Each front wheel of a robotic mower gets a coloured accent band between its black cover and its tyre. Sizes are from the wheel's axis and, along it, from the ends of ten ribs on the rim that the band stands on.

- Ribs: from about radius 84 outwards.
- Tyre's inner edge: radius 89.7 mm.
- Cover: outer radius 86.5 mm. Its rim has a flat underside between radius 84.4 and 86.5, 1.6 mm above the ribs, and is pulled down by the cover's own screws until their bosses stand on the rim's web.
- Cover's outer face: 5 mm above the ribs.
- The colour has to last in sun and rain, and the band mustn't snag grass.
- 60,000 a year, two to a mower.

The cover is screwed down anyway, so it can hold the band as well, with no screws or glue. An inner flange, 1.8 mm thick and starting at radius 84, lies on the ribs and is clamped under the cover's edge. A flange of 1.6 mm would get no squeeze: the cover's bosses would meet the web just as its edge met the flange, so a moulding error of 0.1 mm could leave the band loose. At 1.8 mm the cover's edge springs by 0.2 mm and presses on it.

The visible band runs from radius 87 to 89.5. That leaves 0.5 mm to the cover and 0.2 mm to the tyre, so small errors in roundness don't stop it going in. It ends 4.7 mm above the ribs, 0.3 mm below the cover's face, or 0.5 mm where the cover's edge has sprung up, and its edges are rounded by 0.8 mm so that grass slides off.

ASA holds its colour outdoors and is moulded in that colour, so scratches don't show another one beneath. The L-shaped section has no undercut and leaves a plain two-part mould.

CAD program (CadQuery, mm):

```python
"""Wheel ring. Its inner flange is clamped between cover and rim.

z runs outwards along the wheel's axis; the rim's ribs end at z = 38.
"""

import cadquery as cq

RING_R = (87, 89.5)
COVER_Z = 43

# the flange stands 0.2 higher than the cover's edge at 39.6, which springs and presses on it
ring = (
    cq.Workplane("XZ")
    .polyline([
        (RING_R[0] - 3, 38),
        (RING_R[1], 38),
        (RING_R[1] - 0.1, COVER_Z - 0.3),
        (RING_R[0] + 0.1, COVER_Z - 0.3),
        (RING_R[0], 39.8),
        (RING_R[0] - 3, 39.8),
    ])
    .close()
    .revolve(360, (0, 0, 0), (0, 1, 0))
    .faces(">Z")
    .edges("%CIRCLE")
    .fillet(0.8)
)

result = ring
```
